Upper half of a toy quadcopter's hub, arms and rotor pods; 60,000 a year. Datum: aircraft centre, feet at z 0, nose to -y; mm.
- Rotor axes: radius 122.5, at -44, -136, 134 and 46°.
- Lower half: meets it on the arm axes (z 45.6 at centre, rising 6°), level at z 57 in pods. Its 3.8 sockets, 0.9 below the parting: 34 and 100.2 out (±4.1 across), 66.3 out. Pod sockets: (5.6, ±10.6) from rotor, floor z 61.1. Hub seats: (±12.6, 0.3), z 49.5.
- Drive: 6.9 spigot to z 72.5; flange holes at radius 10.9, 108° and 252°, z 60; motor 9.93 inboard, top z 71.6.
- Pod cap: 1.8 pegs, radius 10.9, at 0, 108, 252°; deck z 73.5.
- Leg: 13.1 wide, to z 68.2.
- Board: top z 48.4, holes (±10.6, ±6.5).
- Lined arm windows: 40 to 95.7 out, 9.4 high. Each liner's 3.54 bore is pressed onto the boss at 66.3 out.
- Plugs enter front and rear.
- Body: slides over the hub from the front; slot to z 56.65, walls 30 apart ahead of y -15.6, tail bears on the hub at y 22.
- Screws: 1.7, thread-forming.
- Per pod: 0.95 N lift, 10 N landing.

Four separate arms would add joints just where the landing load bends most, so hub, arms and pods are one ABS moulding. Each arm is half of a 16.5 mm tube with a 1 mm wall. Everything inside hangs down from the roof, so the tool opens straight, without slides.

The bosses for the screws that close arms and pods are 3.6 mm across with 1.35 mm pilots, and enter the lower half's 3.8 mm sockets. They widen upward for draft, and most are webbed to the wall.

In each pod three 2.6 mm spokes carry a collar. Its 6.84 mm bore grips the drive's 6.9 mm spigot, so the rotor is held near the propeller as well as at its flange. The deck is open between the spokes, which lets air out past the motor. A small post stops 0.4 mm above the motor and keeps it from backing out.

In the hub, two bosses and two 1.5 mm pegs on the opposite diagonal hold and locate the board.

CAD program (CadQuery, mm):

```python
"""Upper frame."""

import math
import cadquery as cq

WALL = 1.0
DRAFT = 0.6
PILOT_D = 1.35
PILOT_LAND = 2.8
BOSS_D = 3.6
GRIP = 0.06  # interference of a push fit whose piece is then shut in
GLUE_GAP = 0.1  # play of a cemented spigot
REACH = 122.5
ARM_ANGLES = {"front left": -44, "front right": -136, "rear right": 134, "rear left": 46}
ARM_R, ARM_Z, ARM_RISE = 8.25, 45.6, 6
WINDOW_FROM, WINDOW_TO, WINDOW_H, WINDOW_R = 40, 95.7, 9.4, 3.8
POST_AT = 66.3
ARM_SCREWS = [(34, -4.1), (34, 4.1), (POST_AT, 0), (100.2, -4.1), (100.2, 4.1)]
ARM_JOINT = 0.9  # the bosses meet this far under the parting
HUB_X, HUB_FRONT, HUB_REAR, HUB_STEP_Y, HUB_STEP = 16, -23, 22, -15.4, 1.2
HUB_HIGH = 56.5
HUB_SCREWS = [(-12.6, 0.3), (12.6, 0.3)]
HUB_JOINT_Z = 49.5
HUB_FRONT_PORT, HUB_REAR_PORT = (10.4, 42.6, 54.6), (4.5, 42.6, 52.6)  # half width, bottom, top
MAIN_BOARD = (26.8, 42, 0.8)
MAIN_BOARD_AT = (0, -0.5, 47.6)
MAIN_BOARD_SCREWS, MAIN_BOARD_PEGS = [(-10.6, -6), (10.6, 7)], [(10.6, -6), (-10.6, 7)]
BOARD_PEG_D = 1.5
POD_R, POD_SPLIT, POD_HIGH, DECK_Z = 16.25, 57, 73, 73.5  # the seam of the two shells
PILOT_SEAT_D, COLLAR_H, DECK_VENT_R, SPOKE_W = 6.9, 2.4, 11.5, 2.6  # the deck's collar holds the drive's spigot
POD_SCREWS, POD_JOINT_Z = [(5.6, -10.6), (5.6, 10.6)], 62
RING_OUT_R = 15
PEG_R, PEG_ANGLES, PEG_D, PEG_DEPTH = 10.9, (0, 108, 252), 1.8, 3
LEG_TOP_W = 13.1
LEG_H = 68.2
LEG_CORNER_R = 0.8
MODULE = 0.3
PINION_TEETH = 9
GEAR_TEETH = 57
MESH_PLAY = 0.03
CENTRES = MODULE * (PINION_TEETH + GEAR_TEETH) / 2 + MESH_PLAY
MOTOR_L = 23
MOTOR_Z = 48.6
MOTOR_END_PLAY = 0.4
CARRIER_Z = 60


def tan(degrees):
    return math.tan(math.radians(degrees))


def on_pod(x, y):
    return REACH + x, y


def pod_polar(radius, degrees):
    return on_pod(radius * math.cos(math.radians(degrees)), radius * math.sin(math.radians(degrees)))


def mirrored(points):
    """A whole outline from its half at u > 0."""
    return [*points, *((-u, v) for u, v in reversed(points))]


def pin(d, h0, h1, at=(0, 0), draft=0.0):
    """A round post, d across at h0. With draft it narrows toward h1, with a negative draft it widens."""
    length, base, way = abs(h1 - h0), cq.Vector(*at, h0), cq.Vector(0, 0, math.copysign(1, h1 - h0))
    if draft:
        return cq.Workplane(obj=cq.Solid.makeCone(d / 2, d / 2 - length * tan(draft), length, base, way))
    return cq.Workplane(obj=cq.Solid.makeCylinder(d / 2, length, base, way))


def turned(points, at=(0, 0)):
    """An outline of (radius, height) revolved about a vertical axis."""
    return cq.Workplane("XZ", origin=(*at, 0)).polyline(points).close().revolve(360, (0, 0, 0), (0, 1, 0))


def bore(d, h0, h1, at=(0, 0), lead=0.3):
    """A hole that opens at h0, with a lead-in."""
    way, r = math.copysign(1, h1 - h0), d / 2
    return turned([(0, h0), (r + lead, h0), (r, h0 + way * lead), (r, h1), (0, h1)], at)


def pilot(h0, h1, at=(0, 0)):
    """A screw's pilot hole that opens at h0: a lead-in, a straight land, then draft."""
    r = PILOT_D / 2
    tip = r - (h1 - h0 - PILOT_LAND) * tan(0.8)
    return turned([(0, h0), (r + 0.2, h0), (r, h0 + 0.2), (r, h0 + PILOT_LAND), (tip, h1), (0, h1)], at)


ARM_ALONG = cq.Plane((0, 0, ARM_Z), (0, 1, 0), (1, 0, tan(ARM_RISE)))  # (across, up), with its normal along the arm
ARM_SIDE = cq.Plane((0, 0, ARM_Z), (1, 0, tan(ARM_RISE)), (0, -1, 0))  # (along, up), with its normal across the arm
PEGS = [pod_polar(PEG_R, angle) for angle in PEG_ANGLES]


def arm_height(r):
    return ARM_Z + r * tan(ARM_RISE)


def under_parting():
    """All that lies under one arm's parting, which follows the arm's axis and runs level through the pod."""
    knee = (POD_SPLIT - ARM_Z) / tan(ARM_RISE)
    return (
        cq.Workplane("XZ", origin=(0, 220, 0))
        .polyline([(0, 0), (0, ARM_Z), (knee, POD_SPLIT), (220, POD_SPLIT), (220, 0)])
        .close()
        .extrude(440)
    )


def arm_tube(inset=0.0, to=REACH - 11):
    return cq.Workplane(ARM_ALONG).workplane(offset=9.5).circle(ARM_R - inset).extrude(to - 9.5)


def window():
    return (
        cq.Workplane(ARM_SIDE)
        .workplane(offset=-10)
        .moveTo((WINDOW_FROM + WINDOW_TO) / 2, 0)
        .rect(WINDOW_TO - WINDOW_FROM, WINDOW_H)
        .extrude(20)
        .edges("|Y")
        .fillet(WINDOW_R)
    )


def pod_barrel(inset=0.0):
    """The pod above the parting, running a little past it."""
    past = POD_SPLIT - (2 + inset)
    radius = lambda z: POD_R - inset - (z - POD_SPLIT) * tan(DRAFT)
    rim, deck = POD_HIGH - 0.45 * inset, DECK_Z - inset
    points = [(0, past), (radius(past), past), (radius(rim), rim), (RING_OUT_R + 0.3 - 0.45 * inset, deck), (0, deck)]
    return turned(points, (REACH, 0))


def leg_notch():
    """The upper barrel's opening for the leg."""
    half = LEG_TOP_W / 2 + 0.1
    return (
        cq.Workplane("YZ", origin=(REACH + 12.5, 0, 0))
        .polyline(mirrored([(half + 0.14, POD_SPLIT - 3), (half, LEG_H + 0.3)]))
        .close()
        .extrude(6.5)
        .edges("|X")
        .edges(">Z")
        .fillet(LEG_CORNER_R)
    )


def arm_half():
    """One arm and its pod: the half above the parting."""
    arm = arm_tube().union(pod_barrel())
    arm = arm.cut(arm_tube(WALL)).cut(pod_barrel(WALL)).cut(window()).cut(under_parting())
    arm = arm.cut(leg_notch()).cut(pin(2 * DECK_VENT_R, DECK_Z - 2, DECK_Z + 1, (REACH, 0)))

    # Three spokes carry the collar that grips the drive's spigot
    collar = DECK_Z - WALL - COLLAR_H
    for angle in PEG_ANGLES:
        arm = arm.union(
            cq.Workplane("XY", origin=(0, 0, DECK_Z - WALL))
            .pushPoints([pod_polar(PEG_R / 2, angle)])
            .slot2D(PEG_R + SPOKE_W, SPOKE_W, angle)
            .extrude(WALL)
        )
    arm = arm.union(pin(PILOT_SEAT_D + 2 * WALL, collar, DECK_Z, (REACH, 0), -DRAFT))
    arm = arm.cut(bore(PILOT_SEAT_D - GRIP, collar, DECK_Z, (REACH, 0)))

    # Bosses of the arm's screws
    for r, t in ARM_SCREWS:
        end = arm_height(r) - ARM_JOINT
        if t:
            rib = (
                cq.Workplane("XY", origin=(0, 0, end + 10))
                .moveTo(r, 1.6 * t)
                .rect(2.6, 1.2 * abs(t))
                .extrude(-8.5, taper=DRAFT)
            )
            arm = arm.union(pin(BOSS_D, end, end + 10, (r, t), -DRAFT).intersect(arm_tube(WALL / 2)))
            arm = arm.union(rib.intersect(arm_tube(WALL / 2)))
        else:
            straight = end + 2.8  # the window's liner is pressed onto this length
            arm = arm.union(pin(BOSS_D, end, straight, (r, t)))
            arm = arm.union(pin(BOSS_D, straight, end + 10, (r, t), -DRAFT).intersect(arm_tube(WALL / 2)))
        arm = arm.cut(pilot(end, end + 6.5, (r, t)))

    # Bosses of the pod's screws and of the drive's, and the post that backs the motor
    ceiling = DECK_Z - WALL / 2
    for at in POD_SCREWS:
        arm = arm.union(pin(BOSS_D, POD_JOINT_Z - ARM_JOINT, DECK_Z, on_pod(*at), -DRAFT))
        arm = arm.cut(pilot(POD_JOINT_Z - ARM_JOINT, POD_JOINT_Z + 8.5, on_pod(*at)))
    for angle in PEG_ANGLES[1:]:
        at = pod_polar(PEG_R, angle)
        rib = (
            cq.Workplane("XY", origin=(0, 0, ceiling))
            .pushPoints([pod_polar(1.3 * PEG_R, angle)])
            .slot2D(0.4 * PEG_R + WALL + 0.15, WALL + 0.15, angle)
            .extrude(CARRIER_Z + 0.5 - ceiling, taper=DRAFT)
        )
        arm = arm.union(pin(BOSS_D, CARRIER_Z, DECK_Z, at, -DRAFT))
        arm = arm.union(rib.intersect(pod_barrel(WALL / 2)))
        arm = arm.cut(pilot(CARRIER_Z, CARRIER_Z + 6.2, at))
    arm = arm.union(pin(1.6, MOTOR_Z + MOTOR_L + MOTOR_END_PLAY, ceiling, on_pod(-CENTRES - 2.6, 0), -DRAFT))

    # Sockets for the pod top's pegs
    arm = arm.union(pin(BOSS_D, DECK_Z - PEG_DEPTH, DECK_Z, PEGS[0], -DRAFT))
    for at in PEGS:
        arm = arm.cut(bore(PEG_D + GLUE_GAP, DECK_Z, DECK_Z - PEG_DEPTH - 1.5, at, 0.15))
    return arm


def hub_plan(inset=0.0):
    x, front, step = HUB_X - inset, HUB_FRONT + inset, HUB_STEP_Y + inset
    return mirrored([(x - HUB_STEP, front), (x - HUB_STEP, step), (x, step), (x, HUB_REAR - inset)])


def hub_core(inset):
    """The hub's plan as a tall block."""
    return cq.Workplane("XY").polyline(hub_plan(inset)).close().extrude(90)


def hub_box(inset=0.0):
    low = ARM_Z + 2 - (2.5 + inset)
    return (
        cq.Workplane("XY", origin=(0, 0, low))
        .polyline(hub_plan(inset))
        .close()
        .extrude(HUB_HIGH - inset - low, taper=DRAFT)
    )


def hub_half():
    hub = hub_box().cut(hub_box(WALL))
    # Openings for the plugs in the hub's front and rear walls
    for (half, low, high), y in ((HUB_FRONT_PORT, HUB_FRONT), (HUB_REAR_PORT, HUB_REAR)):
        hub = hub.cut(
            cq.Workplane("XZ", origin=(0, y + 1.6, 0))
            .polyline(mirrored([(half - 0.2, low), (half, ARM_Z + 2), (half - 0.2, high)]))
            .close()
            .extrude(3.2)
        )
    # Vents over the main board
    hub = hub.cut(
        cq.Workplane("XY", origin=(0, 0, HUB_HIGH - WALL - 1))
        .pushPoints([(0, -8), (0, 8)])
        .rect(10, 9)
        .extrude(WALL + 2)
        .edges("|Z")
        .fillet(2)
    )
    for angle in ARM_ANGLES.values():
        hub = hub.cut(arm_tube(WALL - 0.1, 36).rotate((0, 0, 0), (0, 0, 1), angle).cut(hub_core(1.5)))
    for angle in ARM_ANGLES.values():
        hub = hub.cut(under_parting().rotate((0, 0, 0), (0, 0, 1), angle))
    return hub


def on_main_board(x, y):
    return MAIN_BOARD_AT[0] + x, MAIN_BOARD_AT[1] + y


frame = hub_half()

# Bosses of the two centre screws, and the main board's bosses and pegs
ceiling, board_top = HUB_HIGH - WALL / 2, MAIN_BOARD_AT[2] + MAIN_BOARD[2]
for x, y in HUB_SCREWS:
    wall_x = math.copysign(HUB_X - 0.5, x)
    frame = frame.union(pin(BOSS_D, HUB_JOINT_Z, ceiling, (x, y), -DRAFT))
    frame = frame.union(
        cq.Workplane("XY", origin=(0, 0, ceiling))
        .moveTo((x + wall_x) / 2, y)
        .rect(abs(wall_x - x), 1.2)
        .extrude(HUB_JOINT_Z + 1 - ceiling, taper=DRAFT)
    )
    frame = frame.cut(pilot(HUB_JOINT_Z, ceiling - 0.1, (x, y)))
for at in MAIN_BOARD_SCREWS:
    frame = frame.union(pin(BOSS_D, board_top, ceiling, on_main_board(*at), -DRAFT))
    frame = frame.cut(pilot(board_top, board_top + 6, on_main_board(*at)))
for at in MAIN_BOARD_PEGS:
    frame = frame.union(pin(2.6, board_top, ceiling, on_main_board(*at), -DRAFT))
    frame = frame.union(pin(BOARD_PEG_D, board_top, board_top - 1.6, on_main_board(*at), 3))

arm = arm_half()
for angle in ARM_ANGLES.values():
    frame = frame.union(arm.rotate((0, 0, 0), (0, 0, 1), angle).cut(hub_core(WALL - 0.15)))

result = frame
```
